- Closes the top of a 3-inch quadcopter frame used on a hold-down stand, and carries the battery.
- Datum: the middle of the four motors, on this part's underside; x right, y toward the tail.
- It rests on four 5 mm posts at (±12.5, −43) and (±6.5, 50.5). M3 × 8 screws from above must enter them by 6 to 6.5 mm.
- Boards with a 20 × 20 mm pattern, M2, may hang below it at (0, 0) and (0, 32).
- A camera pivots at y −35.5, 12.5 mm below, and looks forward and up to 45°.
- Propellers 76.2 mm across turn about (±56.7, ±47.6) and must not touch it.
- The battery is strapped on anywhere along it and presses with up to 6 N. Straps must not slide. Aerials and the battery lead are tied down at the tail.
- Chafed wires must not short to it; keep it light and cheap.
- Yearly need: 250.

With 6 N to carry, and wires that may chafe, phenolic laminate is enough. It is drilled and routed from 2 mm sheet, which lets an M3 × 8 screw enter its post by 6 mm.

The worst bending comes with the battery at mid-span: 6 × 93.5/4 = 140 N mm. At y = 0 the plate is 27.4 mm wide and has 11.2 mm left beside a 12 mm window and two board slots, which gives 19 MPa.

At the nose, lobes of 4.2 mm radius surround the front screws and stay 2.1 mm outside the propeller discs in plan. Between them a deep notch runs back to y −36.8. The camera's 45° sight line crosses the plate's underside at y −48, 11 mm ahead of the notch's root.

Two pairs of slots, 20 mm apart, take the boards, and two short slots at the tail take cable ties. Vee notches along the edges hold the straps. The land between a rear notch and a board slot is only 2.3 mm.

CAD program (CadQuery, mm):

```python
"""Top plate."""

from math import cos, radians, sin, tan
import cadquery as cq

PLATE_T = 2
M2_HOLE = 2.1
M3_HOLE = 3.2
LEAD_IN = 0.3  # chamfer on the side from which a screw enters
BOARD_PITCH = 20  # board face: 20 x 20 mm, M2
FRONT_POST = (12.5, -43)
REAR_POST = (6.5, 50.5)
TAIL_Y = 54.2
HORN, HORN_R = (5.2, 55.9), 2
SHOULDER, SHOULDER_R = (12.4, 50), 3
TAIL_SIDE_R = 16
HIP, HIP_R = (15.9, 21), 15
TOP_WAIST_Y, TOP_WAIST_R = -6.5, 140
SIDE_ANGLE = 6.5  # the sides flare toward the nose
TOP_LOBE_R = 4.2
VIEW_ANGLE, VIEW_R = 36, 5.5  # half angle and root of the notch above the camera
WINDOW = 12
FRONT_WINDOW_Y, REAR_WINDOW_Y = -24, 32
TIE_SLOT, TIE_SLOT_LENGTH = (3, 44.4), 6.6
NOTCH_START, NOTCH_PITCH = 24, 4  # strap notches, counted from the middle toward each end
FRONT_NOTCHES, REAR_NOTCHES = 4, 3
NOTCH_DEPTH = 1.6  # to the point of the 90 degree vee
NOTCH_ROOT_R, NOTCH_CREST_R = 1, 0.5


def polar(centre, radius, angle):
    return (centre[0] + radius * cos(radians(angle)), centre[1] + radius * sin(radians(angle)))


def flip(point):
    return (-point[0], point[1])


def pair(x, y):
    return [(-x, y), (x, y)]


POSTS = pair(*FRONT_POST) + pair(*REAR_POST)
CENTRE_SLOTS = pair(BOARD_PITCH / 2, 0)
REAR_SLOTS = pair(BOARD_PITCH / 2, REAR_WINDOW_Y)
TOP_WINDOWS = [(0, FRONT_WINDOW_Y), (0, 0), (0, REAR_WINDOW_Y)]
BOARD_SLOT_LENGTH = BOARD_PITCH + M2_HOLE
TIE_SLOTS = pair(*TIE_SLOT)


def corners(face, *points):
    """The face's vertices at these points and at their mirror images."""
    spots = [cq.Vector(*p) for point in points for p in pair(*point)]
    return [v for v in face.Vertices() if any((v.Center() - s).Length < 0.01 for s in spots)]


def side_x(y):
    """Half width of a plate along its straight flanks."""
    if y > HIP[1]:
        return HIP[0] + (SHOULDER[0] - HIP[0]) * (y - HIP[1]) / (SHOULDER[1] - HIP[1])
    return FRONT_POST[0] + TOP_LOBE_R / cos(radians(SIDE_ANGLE)) - (y - FRONT_POST[1]) * tan(radians(SIDE_ANGLE))


def plate_outline():
    """The top plate has a narrow waist, and a deep notch above the camera."""
    waist = (side_x(TOP_WAIST_Y), TOP_WAIST_Y)
    lobe_start = polar(FRONT_POST, TOP_LOBE_R, SIDE_ANGLE)
    lobe_middle = polar(FRONT_POST, TOP_LOBE_R, -90)
    lobe_end = polar(FRONT_POST, TOP_LOBE_R, VIEW_ANGLE - 180)
    nose = (0, lobe_end[1] + lobe_end[0] / tan(radians(VIEW_ANGLE)))
    wire = (
        cq.Workplane("XY")
        .moveTo(*flip(HORN))
        .threePointArc((0, TAIL_Y), HORN)
        .radiusArc(SHOULDER, TAIL_SIDE_R)
        .lineTo(*HIP)
        .lineTo(*waist)
        .lineTo(*lobe_start)
        .threePointArc(lobe_middle, lobe_end)
        .lineTo(*nose)
        .lineTo(*flip(lobe_end))
        .threePointArc(flip(lobe_middle), flip(lobe_start))
        .lineTo(*flip(waist))
        .lineTo(*flip(HIP))
        .lineTo(*flip(SHOULDER))
        .radiusArc(flip(HORN), TAIL_SIDE_R)
        .close()
        .val()
    )
    face = cq.Face.makeFromWires(wire)
    for point, blend in (
        (HORN, HORN_R),
        (SHOULDER, SHOULDER_R),
        (HIP, HIP_R),
        (waist, TOP_WAIST_R),
        (nose, VIEW_R),
    ):
        face = face.fillet2D(blend, corners(face, point))
    return face


def notched_outline():
    """The plate's outline with the notches that keep straps and ties from sliding."""
    plain = plate_outline()
    stations = [way * (NOTCH_START + k * NOTCH_PITCH) for way, count in ((-1, FRONT_NOTCHES), (1, REAR_NOTCHES)) for k in range(count)]
    roots = [(side_x(y) - NOTCH_DEPTH, y) for y in stations]
    notches = (
        cq.Workplane("XY")
        .pushPoints([p for x, y in roots for p in pair(x + NOTCH_PITCH / 2, y)])
        .polygon(NOTCH_PITCH, 4)
        .vals()
    )
    face = plain.cut(*[cq.Face.makeFromWires(w) for w in notches]).Faces()[0]
    kept = corners(face, *[(v.X, v.Y) for v in plain.Vertices()], *roots)
    face = face.fillet2D(NOTCH_CREST_R, [v for v in face.Vertices() if v not in kept])
    return face.fillet2D(NOTCH_ROOT_R, corners(face, *roots))


outline = notched_outline()
plate = (
    cq.Workplane("XY", obj=outline.outerWire())
    .toPending()
    .extrude(PLATE_T)
    .pushPoints(TOP_WINDOWS)
    .circle(WINDOW / 2)
    .cutThruAll()
    .pushPoints(CENTRE_SLOTS + REAR_SLOTS)
    .slot2D(BOARD_SLOT_LENGTH, M2_HOLE, 90)
    .cutThruAll()
    .pushPoints(TIE_SLOTS)
    .slot2D(TIE_SLOT_LENGTH, M2_HOLE, 90)
    .cutThruAll()
)

# through holes with a lead-in on the top face
result = (
    plate.faces(">Z")
    .workplane(origin=(0, 0, PLATE_T))
    .pushPoints(POSTS)
    .cskHole(M3_HOLE, M3_HOLE + 2 * LEAD_IN, 90)
)
```
